The print carriage of a wall printer runs up and down a mast. If its limit switch fails, it must land on a rubber buffer at the bottom. Design what holds that buffer. Datum: the centre line of the slot in the mast's side face, with "behind" meaning away from the guide rail.

- Buffer: 10 mm across, with an M4 stud 10 mm long. Its seat is 315 mm above the floor and its axis 23 mm behind the slot, 5 mm off the mast's face.
- The mast's side face ends 15 mm behind the slot. The slot takes M5 nuts.
- The carriage's guide blocks pass 8 mm in front of the slot's line.
- A steel flag on the carriage passes over the slot, 14 mm off the face.
- A limit switch occupies the slot up to 235 mm above the floor.
- Worst load: 340 N downward on the buffer.
- Quantity: 200 a year.

The buffer's axis lies 8 mm beyond the mast's edge, so the part is a flat plate that overhangs it by 15 mm. Loaded in its own plane, a plate is very stiff. It is 10 mm thick, which puts the stud's thread in the middle of its top edge and leaves 4 mm under the passing flag. The two M5 screws are countersunk for the same reason.

Its front edge is 6.5 mm from the slot's line, which leaves 1.5 mm to the guide blocks. It is 60 mm tall, from 255 to 315 mm above the floor, clear of the switch.

The load acts 23 mm from the screws: 340 x 0.023 = 7.8 N m. With the screws 30 mm apart, that is 260 N sideways on each, besides 170 N down.

The plate is 6061-T6, cut by laser, then drilled and tapped in a jig. The M4 thread is 12 mm deep for the 10 mm stud.

CAD program (build123d, mm):

```python
"""Stop plate, drawn lying on its back.

x points behind, with the slot's centre line at x = -225. y is upright, from the plate's lower edge, 255 above the floor.
z points out of the mast's side face. So UP is out of that face here, and BACK is toward the buffer.
"""

from build123d import *

UP = (0, 0, 1)
BACK = (0, 1, 0)
CLEARANCE = {3: 3.4, 4: 4.5, 5: 5.5, 6: 6.6, 8: 9}
PITCH = {3: 0.5, 4: 0.7, 5: 0.8, 6: 1, 8: 1.25, 12: 1}  # M12 is the fine thread


def spot(point, way=UP, across=None):
    """A place on a face; its z points out of the face."""
    return Location(Plane(point, x_dir=across, z_dir=way))


def spots(points, z, way=UP):
    return [spot((x, y, z), way) for x, y in points]


def grid(xs, ys):
    return [(x, y) for x in xs for y in ys]


def pair(half, middle=0):
    return (middle - half, middle + half)


PROFILE_W = 60
SLOT_X = pair(15)
BUFFER_STUD = 10
MAST_FRONT = -270
MAST_Y = MAST_FRONT + PROFILE_W / 2
FRONT_SLOT, REAR_SLOT = (MAST_Y + s for s in SLOT_X)
PLATE_T = 10
CORNER_R = 3
LIFT_BUFFER_Y, STOP_PLATE_Y, STOP_PLATE_Z, STOP_HOLES = -202, (-231.5, -195), (255, 315), grid((REAR_SLOT,), (15, 45))


def panel(x, y, r=CORNER_R, mode=Mode.ADD):
    with Locations((sum(x) / 2, sum(y) / 2)):
        if r:
            RectangleRounded(x[1] - x[0], y[1] - y[0], r, mode=mode)
        else:
            Rectangle(x[1] - x[0], y[1] - y[0], mode=mode)


def bores(d, places, depth):
    with Locations(*places):
        Cylinder(d / 2, depth, align=(Align.CENTER, Align.CENTER, Align.MAX), mode=Mode.SUBTRACT)


def clearance(m, places, depth):
    bores(CLEARANCE[m], places, depth)


def countersunk(m, places, depth, sunk=0):
    """For ISO 10642 screws, whose heads lie so far under the face."""
    clearance(m, places, depth)
    with Locations(*places):
        Cone(CLEARANCE[m] / 2, 1.12 * m + sunk, 1.12 * m + sunk - CLEARANCE[m] / 2, align=(Align.CENTER, Align.CENTER, Align.MAX), mode=Mode.SUBTRACT)


def tapped(m, places, depth, blind=False):
    """A blind thread is drilled three pitches deeper."""
    bores(m, places, depth)
    if blind:
        bores(round(m - PITCH[m], 1), places, depth + 3 * PITCH[m])


BOTTOM_BUFFER = spot((LIFT_BUFFER_Y, STOP_PLATE_Z[1] - STOP_PLATE_Z[0], PLATE_T / 2), BACK)

with BuildPart() as plate:
    with BuildSketch():
        panel(STOP_PLATE_Y, (0, STOP_PLATE_Z[1] - STOP_PLATE_Z[0]))
    extrude(amount=PLATE_T)
    countersunk(5, spots(STOP_HOLES, PLATE_T), PLATE_T)  # the flag passes over them
    tapped(4, [BOTTOM_BUFFER], BUFFER_STUD + 2, blind=True)

result = plate.part
```
